A 4 inch dust hose rises from a router's cutter, passes over the moving car and leaves sideways behind the beam. Something on the car has to hold it there.

- Fixing: the car's upright side flange, with two M6 threads 40 mm apart, one above the other.
- Hose: 111 mm over its ribs, running square to the flange's face. Its axis is 273 mm behind the threads and level with the point midway between them.
- A cable chain runs above and below on the way. Stay within 120 mm of the hose's axis in height.
- The hose may drag with 50 N in any direction as the car moves.
- Chips and dust all round; the hose must not chafe through.
- Quantity: 300 a year.

The flange and the plane of the hose's eye are parallel, so arm and eye can be one flat plate. It is laser-cut from 5 mm steel and powder-coated, with no bend or weld.

The eye is cut to 116 mm, and a rubber edge trim 2.5 mm thick brings it back to 111 mm, the size of the hose over its ribs. Cut to 111 mm, the eye would leave the hose on a bare steel edge that can chafe it through. The hose could still slide lengthwise through the trim, so a worm-drive hose clip goes round it close against each side of the eye; the clip's screw housing stands out too far to pass. The ring round the eye is 12 mm wide. The arm is 70 mm high, well inside the space between the chain's runs; the ring itself reaches only 70 mm from the hose's axis.

The weak direction is sideways, across the plate. A drag of 50 N at 273 mm gives 13.7 N m. At the two 6.6 mm screw holes, where 57 mm of width remains, that is 58 MPa. The eye then moves about 2 mm, which a hose doesn't mind. In 3 mm sheet the stress would be nearly three times as high and the eye would swing about 10 mm.

The model, in OpenSCAD:

```openscad
/*
Hose hanger. An eye for the dust hose on an arm that reaches to the car's flange.

The origin is the middle of the eye, on the face that lies against the flange; x points to the rear, away from the threads, and y up.
*/

$fn = 192;

BOTH = [-1, 1];
HEAVY = 5;
CLEAR = 6.6;  // M6
HANGER_H = 70;
HANGER_RING = 140;
HANGER_HOLES = [-48, 20];
HOSE_CREST = 111;
TRIM_T = 2.5;  // rubber edge trim round the eye
HOSE_BACK = 225;
HOSE_LOW = 266;
HANGER_BOLTS = [for (s = BOTH) [HANGER_HOLES[0], HOSE_LOW + s * HANGER_HOLES[1]]];

reach = HOSE_BACK - HANGER_BOLTS[0][0];

module rounded_rectangle(size, r) {
    offset(r = r)
        square([size[0] - 2 * r, size[1] - 2 * r], center = true);
}

linear_extrude(height = HEAVY)
    difference() {
        union() {
            translate([-reach / 2 - 6, 0])
                rounded_rectangle([reach + 12, HANGER_H], 8);
            circle(d = HANGER_RING);
        }
        circle(r = HOSE_CREST / 2 + TRIM_T);
        for (p = HANGER_BOLTS)
            translate(p - [HOSE_BACK, HOSE_LOW])
                circle(d = CLEAR);
    }
```
